One tray carries the navigation electronics in a delivery robot's base. Datum: floor, between the drive wheels; x forward.

- Stands on M4 spacers, tops at z 143: (165, ±72), (-108, ±104), (-210, ±104).
- Computer, 0.7 kg: M4 at (10 and 100, ±60).
- Circuit board: M3 at (-164.5 and -225.5, ±45.5).
- Cover above: M4 at (125 and -15, ±95).
- Scanner, 60 square at (182, 0), passes up through; its plate screws on from below, M3 at (124 and 143, ±22).
- Two cameras: backs centred at (226.5, ±63.6, 181), turned 12° outward, M3 holes 30 apart, USB plug 12.4 × 6.5 in the middle of the back.
- Posts 20 square at (50, ±105) pass by.
- Cables rise at (-108, 0) through 24 × 100.
- Motor leads rise at y ±124.
- Suspension brackets stand beside it: inner faces at y ±115, x 62 to 104, tops at z 144.
- 2,000 a year.

So many units at fixed places suit one laser-cut sheet. I choose 3 mm 5052 aluminium: light, it bends well, and the M3 screws can go straight into tapped holes. The M4 screws of the computer and the cover get pressed-in nuts.

The sheet is 224 mm wide, which leaves 3 mm to the suspension bracket on each side and more to the motor leads, and runs from x -236 to 229. A notch 62 mm wide, open to the front, lets the 60 mm scanner in from below or ahead. Two notches in the sides clear the posts by 3 mm.

The cameras stand on two flanges bent up from the front edge, each turned 12° as its camera is. That saves two brackets and their tolerances. A plug must reach the middle of each camera's back, so a 16 mm slot, open at the top, runs down the flange; the camera can be fitted or changed with its plug in.

The part in FreeCAD (millimetres):

```python
"""Deck."""

import math

import FreeCAD as App
import Part
from FreeCAD import Vector

EYE_X = 247
EYE_Y = 68
EYE_Z = 181
EYE_SPLAY = 12
PLATE_T = 3
CLEAR = {2.5: 2.9, 3: 3.4, 3.5: 4.5, 4: 4.5, 5: 5.5, 6: 6.6}  # ISO 273 medium, save for 3.5, which this part doesn't use
CLINCH = {4: 5.4, 5: 6.4}  # holes for self-clinching nuts
CASTOR_H = 100
BASE_Z = CASTOR_H
BASE_TOP = BASE_Z + PLATE_T
POST = 20
CHASSIS_POSTS = [(x, side * y) for x, y in ((50, 105), (-115, 170), (-185, 181)) for side in (1, -1)]
SPACER_L = 40
DECK_Z, DECK_REAR, DECK_FRONT, DECK_HALF = BASE_TOP + SPACER_L, -236, 229, 112
DECK_SPACERS = [(x, side * y) for x, y in ((165, 72), (-108, 104), (-210, 104)) for side in (1, -1)]
COMPUTER_X = 55
COMPUTER_HOLES = (90, 120)
CONTROL_X, CONTROL_BOARD = -195, (70, 100)
BOARD_EDGE = 4.5
BOARD_SPAN = 100
LIDAR_X = 182
LIDAR_BASE = 60
LIDAR_HOLES = 44
LIDAR_PLATE_SCREWS = [(x, side * LIDAR_HOLES / 2) for x in (124, 143) for side in (1, -1)]
EYE_CAMERA, EYE_CAMERA_BACK, EYE_CAMERA_HOLES = (46, 20, 16), 21, 30
PLUG_SLOT = (16, 12)
WAY_X, WAY_L, WAY_W = -108, 24, 100  # cable way through the deck; the battery's lead comes up under it
WAY_R = 5
COVER_SCREWS = [(x, side * 95) for x in (125, -15) for side in (1, -1)]


def grid(length, width, x=0, y=0):
    return [(x + i * length / 2, y + j * width / 2) for i in (1, -1) for j in (1, -1)]


def board_holes(size, x=0, y=0):
    """One in each corner; a long board has two more at its middle."""
    length, width = size[0] - 2 * BOARD_EDGE, size[1] - 2 * BOARD_EDGE
    return grid(length, width, x, y) + [(x + way * length / 2, y) for way in (1, -1) if width > BOARD_SPAN]


COMPUTER_SCREWS = grid(*COMPUTER_HOLES, COMPUTER_X)


def sheet(corners):
    """A level sheet on z = 0 from corners (x, y) or (x, y, radius)."""
    points = [Vector(c[0], c[1], 0) for c in corners]
    solid = Part.Face(Part.makePolygon(points + points[:1])).extrude(Vector(0, 0, PLATE_T))
    for x, y, radius in (c for c in corners if len(c) == 3):
        middle = Vector(x, y, PLATE_T / 2)
        solid = solid.makeFillet(radius, [e for e in solid.Edges if (e.CenterOfMass - middle).Length < 1e-4])
    return solid


def both_sides(corners):
    return [*corners, *[(x, -y, *radius) for x, y, *radius in corners[::-1]]]


def pierce(d, points):
    """Tools for round holes in a level sheet."""
    return [Part.makeCylinder(d / 2, PLATE_T + 2, Vector(x, y, -1)) for x, y in points]


def window(x, y, length, width, radius=WAY_R):
    i, j = length / 2, width / 2
    return sheet([(x - i, y - j, radius), (x + i, y - j, radius), (x + i, y + j, radius), (x - i, y + j, radius)])


def tab(t, width, height, corner=3):
    """A square flange, with its bend of inner radius t, on a level sheet whose underside is at z = 0. Its outer face is at x = 0; height: over all."""
    y = -width / 2
    s = math.sqrt(0.5)
    hinge = Vector(-2 * t, y, 2 * t)
    diagonal = Vector(s, 0, -s)
    bottom, outer = Vector(-2 * t, y, 0), Vector(0, y, 2 * t)
    top, inner_top = Vector(0, y, height), Vector(-t, y, height)
    inner, edge = Vector(-t, y, 2 * t), Vector(-2 * t, y, t)
    profile = Part.Wire([
        Part.Arc(bottom, hinge + diagonal * (2 * t), outer).toShape(),
        Part.LineSegment(outer, top).toShape(),
        Part.LineSegment(top, inner_top).toShape(),
        Part.LineSegment(inner_top, inner).toShape(),
        Part.Arc(inner, hinge + diagonal * t, edge).toShape(),
        Part.LineSegment(edge, bottom).toShape(),
    ])
    flange = Part.Face(profile).extrude(Vector(0, width, 0))
    tips = [e for e in flange.Edges
            if abs(e.CenterOfMass.z - height) < 1e-4 and abs(abs(e.CenterOfMass.y) - width / 2) < 1e-4]
    return flange.makeFillet(corner, tips)


def relief(t, width, height):
    """Clears the sheet ahead of a flange and beside its bend."""
    half = width / 2
    return sheet(both_sides([(-2 * t, half), (-3 * t, half), (-3 * t, half + t), (height - t, half + t)]))


def plug_slot(height, depth):
    """Opens a flange from its far edge to a socket that lies 'depth' in from it."""
    floor = height - depth - PLUG_SLOT[1] / 2
    slot = Part.makeBox(PLATE_T + 2, PLUG_SLOT[0], height - floor + 5, Vector(-PLATE_T - 1, -PLUG_SLOT[0] / 2, floor))
    corners = [e for e in slot.Edges
               if abs(e.CenterOfMass.z - floor) < 1e-4 and abs(abs(e.CenterOfMass.y) - PLUG_SLOT[0] / 2) < 1e-4]
    return slot.makeFillet(3, corners)


notch = LIDAR_BASE / 2 + 1
deck = sheet(both_sides([(LIDAR_X - notch, notch, WAY_R), (DECK_FRONT, notch), (DECK_FRONT, 36), (DECK_FRONT - 16, DECK_HALF, 6), (DECK_REAR, DECK_HALF, 6)]))
openings = [window(x, math.copysign(DECK_HALF, y), POST + 6, 2 * POST, 3) for x, y in CHASSIS_POSTS[:2]]
openings.append(window(WAY_X, 0, WAY_L, WAY_W))
openings += pierce(CLEAR[4], DECK_SPACERS)
openings += pierce(CLINCH[4], [*COVER_SCREWS, *COMPUTER_SCREWS])
openings += pierce(3, [*LIDAR_PLATE_SCREWS, *board_holes(CONTROL_BOARD, CONTROL_X)])
deck = deck.cut(openings)
deck.translate(Vector(0, 0, DECK_Z))

height = EYE_Z + EYE_CAMERA[1] / 2 - DECK_Z
holes = [Part.makeCylinder(CLEAR[3] / 2, PLATE_T + 2, Vector(-PLATE_T - 1, way * EYE_CAMERA_HOLES / 2, EYE_Z - DECK_Z), Vector(1, 0, 0)) for way in (1, -1)]
flange = tab(PLATE_T, EYE_CAMERA[0], height).cut([*holes, plug_slot(height, EYE_CAMERA[1] / 2)])
clearance = relief(PLATE_T, EYE_CAMERA[0], height)
for side in (1, -1):
    eye = App.Placement(Vector(EYE_X, side * EYE_Y, DECK_Z), App.Rotation(Vector(0, 0, 1), side * EYE_SPLAY))
    seat = (eye * App.Placement(Vector(-EYE_CAMERA_BACK, 0, 0), App.Rotation())).toMatrix()
    deck = deck.cut(clearance.transformed(seat)).fuse(flange.transformed(seat)).removeSplitter()

result = deck
Part.show(result)
```
